This is the lower half of the housing in which a robot's steel boom lies coiled round a motor-driven hub; it joins boom, hub and cable reel to the tilting arms. From the hub's axis, x to the rear, y to the right, z from the seam with the lid: the coil is 155 mm across, held in by 16 rollers of 5 × 14.6 mm on 2 mm pins at radius 80.2; the hub's axle stands at z = -8; its motor (gearbox 46 × 32 mm) hangs with its face at z = -10.5 and its shaft at x = 27; the boom leaves forward along y = -74.8 to a nose at x = -163, y = -66; a cable reel of 54 mm turns at x = -115, y = -2; two arms with flat tops at z = -13.5 lie along y = -90 and -66, with M4 threads at x = 15, 27 and 76. It carries 10 N m into the arms and 80 N of boom thrust, indoors; five a year.

So many seats at different levels, five times a year, suit laser-sintered PA12; only the rollers' pin holes are drilled, through the tray into its lid with the lid screwed down, so that the pins meet both; the tray's are then reamed for the press fit.

The arms' tops set the underside at z = -13.5. A 3 mm skin leaves 10.5 mm of depth for the boom. The chamber's wall lies at radius 78.2, so the rollers stand 0.5 mm proud and the coil rubs on them, not on nylon. Outside it the rim goes to radius 85, wide enough for the ring of lid screws. The floor is 6 mm thick where each pin is pressed in.

A boss 84 mm across and 2.5 mm thick carries axle and motor together, which keeps the gear centres in one piece. Walls round the gearbox stiffen it from below. The M4 arm screws are countersunk from inside, so that nothing stands up under the boom. The floor steps down to z = -22.5 under the reel. Two pegs, 8 mm high, lead the lid on.

CAD program (CadQuery, mm):

```python
"""Housing tray. Here the hub's axis stands at x = 39, y = 52; z = 0 is the seam with the lid."""

import math
import cadquery as cq

TRACK_Y = 108
TRACK_W = 28
DECK_HOLES = [(70, 14, 13), (36, -73, 13)]  # x, y, diameter: the arm's harness, the gear case's wires
PIVOT = (102, 65)
ARM_Y = (-38, -14)
ARM_SCREW_X = (54, 66, 115)
HUB_MOTOR = dict(box=(46, 32, 25), end=14.5, can=(24.4, 31), bush=10, screws=((-25, 8), 9))
BOOM_Y = -14
HALF_H = 13.5
SKIN = 3
INSIDE_H = HALF_H - SKIN
HUB_AT, HUB_R, CHAMBER_R = (39, 52), 50, 77.5
DISC_R, RING_R = 85, 81.5
RING_ANGLES, RAISED_ANGLES = [*range(13, 167, 17), 185, 211, -19, -34, -51], (-66, -81)
SIGHT_ANGLE, SIGHT_W, SIGHT_H = 5, 6, 18  # the slot in the rear rim
ROLLER_ANGLES = [*(a + 8.5 for a in range(13, 150, 17)), 175.5, 198, -3, -26.5, -42.5, -58.5, -73.5]
ROLLER_D = 5
ROLLER_L = 14.6
ROLLER_PIN = (2, 24)
LID_PEGS, PEG_D, PEG_H = [(76, -39), (-48, 8)], 5, 8
BLOCK_STEP_Y, BLOCK_STEP = (10, 16), 4  # the block's back steps in where it meets the disc
BLOCK_X, BLOCK_Y, NECK_Y, WINDOW_X, WINDOW_Y = (36, 123), -52, (-44, 17), (3, 36), -26.5
LOBE_X, LOBE_Y, LOBE_WINDOW_Y, LOBE_WINDOW_H = (-52, 3), -98, (-72, -55), 16
SUNK_SCREWS = [*((x, -47.5) for x in (43, 65, 86, 108, 118)), (115, -26), (110, -5), (119, -5), (-39, 13)]
RAISED_SCREWS = [(43, -37), (88, -30)]
LOBE_CORNERS, LOBE_MIDDLE = [(x, y) for x in (-47.5, -1.5) for y in (-50, -88)], (-24.5, -71)
REEL_AT, REEL_R, REEL_FLOOR, REEL_ROOF, REEL_FRONT, COVER_Y = (-76, 50), 27, -22.5, 8, -109, 71.5
COVER_SCREWS = [(-101.5, 75.5), (-55, 75.5)]
REEL_AXLE_D = 8
REEL_LEAD_R = 23.5
HUB_M, HUB_PINION_TEETH, HUB_RING_TEETH, BOSS_R, BOSS_T = 1.5, 12, 48, 42, 2.5
GUIDE_X = (0, -7, -14)
GUIDE_T = 3
GUIDE_SIZE = (12.4, 24)
TURNS = 4
COIL_PITCH = (CHAMBER_R - HUB_R) / (TURNS + 1)
OPENS_AT = -17
NOSE_X = -124
NOSE_WALL = 4.5
NOSE_FLANGE_T, NOSE_FLANGE_Z, NOSE_SCREW_Y, NOSE_SCREW_Z = 6, 22, (-17, 0, 17), 17.8
PRESS = 0.05
CLEARANCE = {3: 3.4, 4: 4.5}
X, Z = cq.Vector(1, 0, 0), cq.Vector(0, 0, 1)


def polar(centre, radius, angle):
    return centre[0] + radius * math.cos(math.radians(angle)), centre[1] + radius * math.sin(math.radians(angle))


def about(middle, half):
    return middle - half, middle + half


def pos(x, y, z):
    return cq.Location(cq.Vector(x, y, z))


def seat(point, way, x=None):
    """A place whose z points along way: out of the work, for a screw."""
    return cq.Location(cq.Plane(origin=point, xDir=x, normal=way))


def outline(*corners, r=0):
    """A polygon. A corner's third number, or else r, rounds it."""
    points = [cq.Vector(c[0], c[1], 0) for c in corners]
    face = cq.Face.makeFromWires(cq.Wire.makePolygon(points, close=True))
    for c, point in zip(corners, points):
        radius = c[2] if len(c) > 2 else r
        if radius:
            corner = min(face.Vertices(), key=lambda v: (v.Center() - point).Length)
            face = face.fillet2D(radius, [corner])
    return face


def rect(u, v, r=0):
    return outline((u[0], v[0]), (u[1], v[0]), (u[1], v[1]), (u[0], v[1]), r=r)


def discs(radius, span, *centres):
    return cq.Workplane("XY", origin=(0, 0, span[0])).pushPoints(centres).circle(radius).extrude(span[1] - span[0])


def push(face, axis, span, at=cq.Location()):
    """Extrudes a face along an axis, over span. The face is drawn in the two other axes, in their order."""
    low, high = span
    name, origin = {"x": ("YZ", (low, 0, 0)), "y": ("XZ", (0, high, 0)), "z": ("XY", (0, 0, low))}[axis]
    solid = cq.Solid.extrudeLinear(face, cq.Vector(0, 0, high - low))
    return cq.Workplane(obj=solid.moved(at * cq.Location(cq.Plane.named(name, origin))))


def block(x, y, z, at=cq.Location()):
    return push(rect(x, y), "z", z, at)


def spin(*profile):
    """Revolves (radius, z) corners about z."""
    return cq.Workplane("XZ").polyline(profile).close().revolve(360, (0, 0, 0), (0, 1, 0))


def rounds(places, *steps):
    """Stepped holes or pins under each place: steps are (diameter, from depth, to depth)."""
    return cq.Workplane().newObject([
        cq.Solid.makeCylinder(d / 2, abs(end - start), cq.Vector(0, 0, -max(start, end))).moved(place)
        for place in places for d, start, end in steps
    ])


def screw_holes(places, d, grip, length):
    """For thread-forming screws: clearance through grip, then a pilot of 0.8 d."""
    return rounds(places, (d + 0.3, -0.01, grip), (0.8 * d, grip, length + 1))


def countersinks(places, d, depth, sink=0):
    """Clearance holes for ISO 10642 screws."""
    head, clear = 1.12 * d, CLEARANCE[d] / 2
    hole = spin((0, sink + 0.1), (head, sink + 0.1), (head, 0), (clear, clear - head), (clear, -depth), (0, -depth))
    return cq.Workplane().newObject([hole.val().moved(place) for place in places])


def clip(place, wide, high):
    """An open loop on a face, that leads are pressed into."""
    return (
        push(rect(about(0, wide / 2 + 1.3), (-0.5, high + 1.3), 1.2), "x", about(0, 2), place)
        .cut(push(rect(about(0, wide / 2), (0, high), 1.5), "x", about(0, 2), place))
        .cut(push(rect(about(0, 1.1), (high - 1, high + 2)), "x", about(0, 2), place))
    )


SIDES = (-1, 1)  # left, right
ARM_SCREWS = [pos(x, y, -INSIDE_H) for y in ARM_Y for x in ARM_SCREW_X]
EXIT_Y = HUB_AT[1] - (CHAMBER_R - COIL_PITCH / 2)  # where the closed stack leaves the coil
LID_SCREWS = [pos(*at, 6) for at in [polar(HUB_AT, RING_R, a) for a in RING_ANGLES] + SUNK_SCREWS + [LOBE_MIDDLE]]
BLOCK_SCREWS = [pos(*at, HALF_H) for at in [polar(HUB_AT, RING_R, a) for a in RAISED_ANGLES] + RAISED_SCREWS]
LOBE_SCREWS = [pos(*at, HALF_H) for at in LOBE_CORNERS]
ROLLERS = [polar(HUB_AT, CHAMBER_R + 0.2 + ROLLER_D / 2, a) for a in ROLLER_ANGLES]
NOSE_SCREWS = [seat((NOSE_X - NOSE_WALL, BOOM_Y + y, -NOSE_SCREW_Z), -X) for y in NOSE_SCREW_Y]
HUB_MOTOR_AT = pos(HUB_AT[0] + HUB_M * (HUB_RING_TEETH - HUB_PINION_TEETH) / 2, HUB_AT[1], -INSIDE_H)
HUB_MOTOR_SCREWS = [HUB_MOTOR_AT * pos(x, side * HUB_MOTOR["screws"][1], BOSS_T) for x in HUB_MOTOR["screws"][0] for side in SIDES]
HUB_AXLE_SCREWS = [seat((*HUB_AT, -INSIDE_H), -Z)]
REEL_COVER_SCREWS = [seat((*at, REEL_FLOOR), -Z) for at in COVER_SCREWS]
REEL_DECK = REEL_FLOOR + SKIN
SPRING_PEGS = [pos(REEL_AT[0], REEL_AT[1] + side * 14, REEL_DECK) for side in SIDES]  # key the spring's drum to the tray
ROLLER_ROOM = ROLLER_L / 2 + 0.2
TRAY_CLIPS = [seat((x, DECK_HOLES[0][1], -HALF_H), -Z, X) for x in (78, -10)]


def reel_lobe(span):
    return (
        push(rect((REEL_FRONT, HUB_AT[0] - DISC_R + 4), (NECK_Y[1] + 1, 80), 7), "z", span)
        .union(discs(REEL_R + 6.5, span, REEL_AT))
        .cut(block((-130, REEL_FRONT), (0, 90), span))
    )


def cover_plan(grow=0):
    return rect((REEL_FRONT - 1, -49 + grow), (COVER_Y - grow, 90))


def housing_plan(span):
    body = outline((NOSE_X, NECK_Y[0]), (LOBE_X[0], NECK_Y[0], 2), (LOBE_X[0], LOBE_Y + 5, 5), (sum(LOBE_X) / 2, LOBE_Y - 2, 60), (LOBE_X[1], LOBE_Y + 5, 5), (LOBE_X[1], WINDOW_Y + 2),
                   (BLOCK_X[0], WINDOW_Y + 2), (BLOCK_X[0], BLOCK_Y, 2), (BLOCK_X[1], BLOCK_Y, 3), (BLOCK_X[1], BLOCK_STEP_Y[0], 3),
                   (BLOCK_X[1] - BLOCK_STEP, BLOCK_STEP_Y[1], 3), (BLOCK_X[1] - BLOCK_STEP, HUB_AT[1]), (REEL_AT[0], HUB_AT[1]), (REEL_FRONT, 40), (REEL_FRONT, NECK_Y[1], 3), (NOSE_X, NECK_Y[1]))
    return (
        push(body, "z", span)
        .union(discs(DISC_R, span, HUB_AT))
        .union(reel_lobe(span))
        .cut(block(WINDOW_X, (LOBE_Y, WINDOW_Y), span))
    )


def housing_half():
    """Skin and walls, the coil's chamber, the boom's way, the nose flange."""
    inside = (-INSIDE_H, 0)
    way = outline((WINDOW_X[1], WINDOW_Y - 1), (WINDOW_X[0], WINDOW_Y - 1), (OPENS_AT, WINDOW_Y - 1), (OPENS_AT - 6, NECK_Y[0] + 4), (NOSE_X, NECK_Y[0] + 4), (NOSE_X, NECK_Y[1] - 4),
                  (OPENS_AT - 40, -3), (OPENS_AT, EXIT_Y + 4.5), (WINDOW_X[1], EXIT_Y + 4.5))
    lobe_room = push(rect((LOBE_X[0] + 8, LOBE_X[1] - 8), (LOBE_Y + 8, NECK_Y[0]), 6), "z", inside).cut(discs(4, inside, LOBE_MIDDLE))
    half = (
        housing_plan((-HALF_H, 0))
        .cut(discs(CHAMBER_R + 0.7, inside, HUB_AT))
        .cut(discs(ROLLER_D / 2 + 0.4, (-ROLLER_ROOM, 0), *ROLLERS))
        .cut(push(way, "z", inside))
        .cut(lobe_room)  # the left lobe is hollow, and open at its back
        .cut(block((LOBE_X[1] - 9, LOBE_X[1]), LOBE_WINDOW_Y, (-LOBE_WINDOW_H / 2, 0)))
        .cut(block((CHAMBER_R, DISC_R + 1), about(0, SIGHT_W / 2), (-SIGHT_H / 2, 0),
                   cq.Location(cq.Vector(*HUB_AT, 0), cq.Vector(0, 0, 1), SIGHT_ANGLE)))
    )
    for x in GUIDE_X:
        half = half.cut(block(about(x, GUIDE_T / 2 + 0.15), about(EXIT_Y, GUIDE_SIZE[0] / 2 + 0.15), about(0, GUIDE_SIZE[1] / 2 + 0.1)))
    half = half.union(block((NOSE_X, NOSE_X + NOSE_FLANGE_T), about(BOOM_Y, 26), (-NOSE_FLANGE_Z, -HALF_H)))
    rib = outline((NOSE_X, -HALF_H), (NOSE_X + 17, -HALF_H), (NOSE_X + 9, -NOSE_FLANGE_Z), (NOSE_X, -NOSE_FLANGE_Z))
    for y in NOSE_SCREW_Y:
        half = half.union(push(rib, "y", about(BOOM_Y + y, 4)))
    return half.cut(screw_holes(NOSE_SCREWS, 2.9, NOSE_WALL, 13))


def reel_room(body):
    room = (REEL_DECK, REEL_ROOF)
    return (
        body.cut(discs(REEL_R + 0.6, room, REEL_AT))
        .cut(push(cover_plan(0.2), "z", room))
        .cut(block((REEL_FRONT, REEL_AT[0]), (40, COVER_Y), room))
        .cut(block((REEL_FRONT - 1, REEL_AT[0]), (REEL_AT[1] - REEL_R - 2, REEL_AT[1] - REEL_R + 5), (-9, REEL_ROOF)))  # the flat cable leaves here
        .cut(rounds([pos(*REEL_AT, HALF_H)], (REEL_AXLE_D + 0.2, 0, HALF_H - REEL_FLOOR)))
    )


(length, width, _), end, (can, can_length) = HUB_MOTOR["box"], HUB_MOTOR["end"], HUB_MOTOR["can"]
can_room = (
    cq.Workplane("YZ", origin=(end - length - can_length - 1, 0, 0))
    .center(0, -(12.5 + 30) / 2)
    .slot2D(30 - 12.5 + can + 0.8, can + 0.8, 90)
    .extrude(can_length + 1)
)

tray = housing_half()
lobe_span = (REEL_FLOOR, -HALF_H)
tray = tray.union(reel_lobe(lobe_span).cut(discs(DISC_R + 0.5, lobe_span, HUB_AT)))
tray = reel_room(tray)
tray = (
    tray.union(discs(BOSS_R, (-INSIDE_H, BOSS_T - INSIDE_H), HUB_AT))  # carries the hub's axle and motor
    .union(push(rect((end - length - 3, end + 3), about(0, width / 2 + 3), 5), "z", (-SKIN - 10, -SKIN), HUB_MOTOR_AT))  # cradle round the gearbox
    .cut(push(rect((end - length - 0.3, end + 0.3), about(0, width / 2 + 0.3), 3), "z", (-20, 0), HUB_MOTOR_AT))
    .cut(cq.Workplane(obj=can_room.val().moved(HUB_MOTOR_AT)))
    .cut(block((end - length - can_length - 9, end - length - can_length), about(0, 8), (-SKIN - 1, -1.8), HUB_MOTOR_AT))
    .cut(rounds([HUB_MOTOR_AT], (HUB_MOTOR["bush"] + 1, 0, -BOSS_T)))
    .cut(rounds(HUB_MOTOR_SCREWS, (3.4, 0, BOSS_T)))
    .cut(countersinks(HUB_AXLE_SCREWS, 3, BOSS_T))
    .cut(countersinks(ARM_SCREWS, 4, SKIN, sink=INSIDE_H))
    .cut(push(rect((-108, -62), (-33, 0), 4), "z", (-HALF_H, -INSIDE_H)))  # window under the opening boom
    .cut(screw_holes(LID_SCREWS, 2.2, 6, 13))
    .cut(screw_holes(LOBE_SCREWS, 2.2, HALF_H, 19))
    .cut(screw_holes(BLOCK_SCREWS, 2.9, HALF_H, 22))
    .cut(push(outline((PIVOT[0] + 3, -HALF_H), (PIVOT[0] + 13, -HALF_H), (PIVOT[0] + 13, 8 - HALF_H)), "y",
              (TRACK_Y - TRACK_W / 2 - 1, HUB_AT[1] + DISC_R)))  # clears the track when upright
    .cut(rounds(REEL_COVER_SCREWS, (2.5, 0, SKIN)))
    .cut(rounds(SPRING_PEGS, (CLEARANCE[3], 0, SKIN)))
    .cut(push(rect(about(REEL_AT[0] + REEL_LEAD_R, 3), about(REEL_AT[1], 7), 1), "z", (REEL_FLOOR, REEL_DECK)))  # passes the plugs of slip ring and sensor
    .cut(rounds([pos(*at, -ROLLER_ROOM) for at in ROLLERS], (ROLLER_PIN[0] - PRESS, 0, HALF_H - ROLLER_ROOM)))
)
peg = spin((0, 0), (PEG_D / 2, 0), (PEG_D / 2, PEG_H - 2), (PEG_D / 2 - 1, PEG_H), (0, PEG_H))
for at in LID_PEGS:
    tray = tray.union(peg.translate((*at, 0)))
for place in TRAY_CLIPS:
    tray = tray.union(clip(place, 10.5, 5))

result = tray
```
